Design the steel sheet for a magnet rotor's core. A motor takes 96, in two stacks of 48, each closed by a pierced end sheet; that makes 9.6 million a year.

From the axis outward: the shaft's seat is 22.04 mm across, with a groove 5 mm wide whose floor lies 9.8 mm from the axis. Ten magnets are glued round each stack. They are 9.3 mm wide, with a hollow back of 16.53 mm radius that includes 0.03 mm of glue, and they need to be spaced evenly without a fixture. The two rows must end up 3° apart round the shaft to cancel cogging, and I want one sheet outline for both. Each stack is 24.5 mm long and is handled as one piece before pressing. Speed is 3000 rpm rated and 5000 rpm at most, and peak torque 7.16 N m over both stacks.

One outline for two staggered rows works if the stagger is split. The magnet pattern is turned by 1.5° from the tongue, so a stack turned end for end lies 1.5° off the other way, and the rows are 3° apart.

The sheet is 0.5 mm M400-50A from a progressive die, 33 mm across. Between neighbouring magnets there is a space of about 0.96 mm at their backs. Ten ribs, 0.8 mm wide and 0.6 mm high, stand in it and space the magnets.

The 22 mm bore is a 0.04 mm press on the shaft, which carries the torque. The tongue only sets the angle: it is 4.9 mm wide and stands 1 mm into the bore, clear of the groove's floor by 0.2 mm. Five half-sheared pegs, 1.5 mm across on a 13.8 mm radius, lock the sheets into a stack.

CAD program (CadQuery, mm):

```python
"""Rotor lamination."""

import math
import cadquery as cq

CORE_SEAT_D = 22
GUIDE_W, GUIDE_DEPTH, GUIDE_PLAY = 5, 1.2, 0.1  # the groove that clocks the rotor's stacks
SHEET_T = 0.5
LOCK_D = 1.5
LOCK_H = 0.25
POLES = 10
STAGGER = 3
ROTOR_CORE_D, ROTOR_LOCK_R = 33, 13.8
POLE_RIB = (0.8, 0.6)


def polar(radius, angle):
    return radius * math.cos(math.radians(angle)), radius * math.sin(math.radians(angle))


def interlocked(sheet, spots):
    """The sheet with a peg above and a pit below at each spot."""
    pegs = cq.Workplane("XY").pushPoints(spots).circle(LOCK_D / 2).extrude(SHEET_T + LOCK_H)
    pits = cq.Workplane("XY").pushPoints(spots).circle(LOCK_D / 2).extrude(LOCK_H)
    return sheet.union(pegs).cut(pits)


ROTOR_LOCKS = [polar(ROTOR_LOCK_R, 90 + 72 * k) for k in range(5)]

key = (
    cq.Workplane("XY")
    .center(0, GUIDE_DEPTH - 0.2 - CORE_SEAT_D / 2 - GUIDE_W / 2)
    .rect(GUIDE_W - GUIDE_PLAY, GUIDE_W)
    .extrude(SHEET_T)
    .edges("|Z")
    .fillet(0.25)
)
bore = cq.Workplane("XY").circle(CORE_SEAT_D / 2).extrude(SHEET_T).cut(key)

ribs = (
    cq.Workplane("XY")
    .polarArray(ROTOR_CORE_D / 2, 180 / POLES + STAGGER / 2, 360, POLES)
    .rect(2 * POLE_RIB[1], POLE_RIB[0])
    .extrude(SHEET_T)
    .edges("|Z")
    .fillet(0.3)
)

# punched from a strip of its own, as the press gives one piece a stroke
lamination = cq.Workplane("XY").circle(ROTOR_CORE_D / 2).extrude(SHEET_T).union(ribs).cut(bore)

result = interlocked(lamination, ROTOR_LOCKS)
```
